Design the shaft that carries a belt's drive into the strain-wave gear of a robot's wrist.

Datum: the outer end of the gear's wave generator; plus is outward.
- Wave generator: bore 8 with a 3 mm keyway, from −16.5 to 0. It pushes along the shaft in either direction.
- Loose spacer ring: −26 to −16.5.
- Inner bearing 688, bore 8: −31 to −26.
- Outer bearing 698, bore 8: 8 to 14. Its inner ring is 11.5 across.
- Pulley: bore 8 with a 3 mm keyway, belt's middle at 26.
- Room: from −32 to 37.

The torque peaks at 1.0 N m at up to 2,930 rpm. The belt pulls sideways with about 100 N. Generator and bearings are pressed on at the bench. 400 a year.

The generator's thrust decides the shape. Outward, it needs something solid between itself and the outer bearing, so the shaft has a collar from 0 to 8 mm. Inward, the spacer passes the thrust to the inner bearing.

The collar is 10.5 across: a shoulder of 1.25 mm, still inside the bearing's inner ring. That is also the bar's size, so only the two journals are turned from bright C45. They are ground to 8.01 for a light press in the bearings.

The shaft is 65 long, from −31 to 34, and clears both ends of its room.

Each journal has a seat for a 3 × 3 × 10 key, 1.8 deep, under the generator and under the pulley.

Stress is low. The belt acts 15 mm beyond the outer bearing's middle: 100 N × 15 mm over 50 mm³ is 30 MPa. Torsion at a keyseat is about 11 MPa.

The model, in CadQuery:

```python
"""J5 input shaft. z runs outward along the shaft from the wrist's centre; the brief's datum lies at z = 64."""

import cadquery as cq

SEAT = 0.01  # a small bearing's interference: m5 on its shaft (k5 over 50), M6 in its housing; the ball bearings of J4, J5 and J6 have C3 clearance for it
KEYS = {8: (3, 1.2, 16), 14: (5, 2, 20), 19: (6, 2.5, 40), 22: (6, 2.5, 40)}  # DIN 6885 A, by shaft: width, height over the shaft, length on a motor
WAVE_17_HUB = 26  # from the flexspline's mounting face to the input's end
B688 = (8, 16, 5)
B698 = (8, 19, 6)
FORK_HUB = 76
WRIST_BELT_Y = 90
J5_CAP_GRIP = 4
EAR_OUT = 63
J5_SEAT = EAR_OUT - 25
SHAFT_D, SHAFT_COLLAR, SHAFT_END = 8, 10.5, 98  # the wrist's input shafts
KEY_LONG = 10
PULLEY_KEY = WRIST_BELT_Y - 1


def turned(diameter, start, end, edge):
    """A cylinder along z with both its ends chamfered."""
    return (
        cq.Workplane("XY", origin=(0, 0, start))
        .circle(diameter / 2)
        .extrude(end - start)
        .edges("%CIRCLE")
        .chamfer(edge)
    )


def key_top(shaft):
    return shaft / 2 + KEYS[shaft][1]


J5_CAP_OUT = FORK_HUB + J5_CAP_GRIP
J5_BEARING_Z = J5_CAP_OUT - 2 - B698[2]
J5_HUB_END, J5_NOSE = J5_SEAT + WAVE_17_HUB, J5_SEAT - B688[2]
JOURNAL = SHAFT_D + SEAT
J5_SHAFT_KEYS = [PULLEY_KEY, J5_HUB_END - KEY_LONG / 2 - 2]

# Under a key on the +x side of one of the wrist's shafts.
key_floor = key_top(SHAFT_D) - KEYS[SHAFT_D][0]
keyseats = (
    cq.Workplane("YZ", origin=(key_floor, 0, 0))
    .pushPoints([(0, z) for z in J5_SHAFT_KEYS])
    .slot2D(KEY_LONG, KEYS[SHAFT_D][0], 90)
    .extrude(SHAFT_D)
)

shaft = (
    turned(JOURNAL, J5_NOSE, SHAFT_END, 0.3)
    .union(turned(SHAFT_COLLAR, J5_HUB_END, J5_BEARING_Z, 0.3))
    .cut(keyseats)
)

result = shaft
```
